- Each forearm of a service robot has two of these links, left and right, between elbow servo and wrist block.
- Datum: the elbow axis, square to the plate; "down" is toward the hand.
- Elbow servo: horn on one side, free idler on the other, both 16 mm discs with four M2 threads on a 12 mm circle. Outer faces 32 mm apart; the idler slides out by 0.3 mm to meet its plate.
- Wrist block: 32.3 mm wide, M2.5 threads 109 mm down, 13 mm to front and rear.
- Wrist servo: its plug goes in past the front edge, 92.5 mm down, and needs 14 mm of length, from 8 mm ahead of the centreline outward.
- An elbow shell is held by an M2 screw on the centreline, 13 mm down.
- The elbow drive is limited to 0.9 N m, all through the horn's side.
- Visible at the elbow, among dark parts. Dry rooms; 2,000 a year.

Only the horn's side drives; the other plate steadies the joint on the idler. One outline serves both, because the plug's notch lies at the front on either side, so there is no left and right to mix up.

The plate is laser cut from 1.9 mm 5052-H32 and anodised black, since it shows at the elbow. Its top is a 9 mm radius round the servo's disc, small enough to turn clear of what surrounds the joint. From 18 mm it widens to 34 mm at the block, where the two screws sit 26 mm apart.

The narrow upper part decides the strength. With all 0.9 N m in one plate, 1.9 × 18²/6 = 103 mm³ gives 9 MPa, so stiffness and thread length matter more than stress. The M2 thread for the shell is tapped straight into the sheet and gets nearly five turns.

A 14 mm notch bares the wrist servo's socket, so it can be plugged with both plates screwed on, before the forearm's shells close over it. A 10 x 28 mm window lies midway.

The part in FreeCAD (millimetres):

```python
"""Forearm plate."""

import math
import FreeCAD as App
import Part
from FreeCAD import Vector

CLEAR = {2: 2.4, 2.5: 2.9, 3: 3.4, 4: 4.5, 5: 5.5}
LINK_T = 1.9
SMALL = dict(nose=10, tail=24, wide=10, high=12.5, face=16, horn=16, circle=12, m=2, holes=[(x, y) for x in (-15.5, -21.5) for y in (-6.5, 6.5)])
WRIST_BLOCK = 105
BLOCK_SIDE_X = 13
BLOCK_SIDE_Z = -4
FORE_PLATE, FORE_NOSE, COVER_SCREW_Z = [(9, 0), (9, -30), (17, -100), (17, -114)], 9, -13
LINK_WINDOW, FORE_WINDOW_Z, PLUG_NOTCH = (10, 28), -67, (8, 14)  # the last bares the wrist servo's socket: its floor from the middle, its length
Z = Vector(0, 0, 1)


def paired(points):
    return [(side * x, v) for x, v in points for side in (1, -1)]


def across(half):
    """A half outline and its mirror image, in one run."""
    return list(half) + [(-x, v) for x, v in half[::-1] if x]


def circle(d, count=4):
    return [(d / 2 * math.cos(a), d / 2 * math.sin(a)) for a in (math.radians(45 + 360 * k / count) for k in range(count))]


def arc(a, b, c):
    return Part.Arc(Vector(*a), Vector(*b), Vector(*c)).toShape()


def extruded(edges):
    return Part.Face(Part.Wire(edges)).extrude(Z * LINK_T)


def upright(shape):
    return [e for e in shape.Edges if e.BoundBox.ZLength > LINK_T / 2]


def drilled(shape, points, d, reach=8):
    """Holes through what lies within reach of each point."""
    return shape.cut([Part.makeCylinder(d / 2, 2 * reach, Vector(x, y, -reach)) for x, y in points])


# outline with its round nose
sides = Part.makePolygon([Vector(x, y, 0) for x, y in across(FORE_PLATE)])
nose = arc((-FORE_NOSE, 0, 0), (0, FORE_NOSE, 0), (FORE_NOSE, 0, 0))
plate = extruded(sides.Edges + [nose])
end = FORE_PLATE[-1][1]
plate = plate.makeFillet(2, [e for e in upright(plate) if abs(e.CenterOfMass.y - end) < 0.01])

# window
r = LINK_WINDOW[0] / 2
low = FORE_WINDOW_Z - LINK_WINDOW[1] / 2 + r
high = FORE_WINDOW_Z + LINK_WINDOW[1] / 2 - r
window = extruded([
    Part.makeLine(Vector(r, low, 0), Vector(r, high, 0)),
    arc((r, high, 0), (0, high + r, 0), (-r, high, 0)),
    Part.makeLine(Vector(-r, high, 0), Vector(-r, low, 0)),
    arc((-r, low, 0), (0, low - r, 0), (r, low, 0)),
])

# plug notch
floor, length = PLUG_NOTCH
notch = Part.makeBox(length, length, LINK_T, Vector(-floor - length, SMALL["high"] - WRIST_BLOCK - length / 2, 0))
notch = notch.makeFillet(2, upright(notch))

plate = plate.cut([window, notch])
plate = drilled(plate, circle(SMALL["circle"]), CLEAR[2])
plate = drilled(plate, [(0, COVER_SCREW_Z)], 2)
plate = drilled(plate, paired([(BLOCK_SIDE_X, BLOCK_SIDE_Z - WRIST_BLOCK)]), CLEAR[2.5])

result = plate.removeSplitter()
Part.show(result)
```
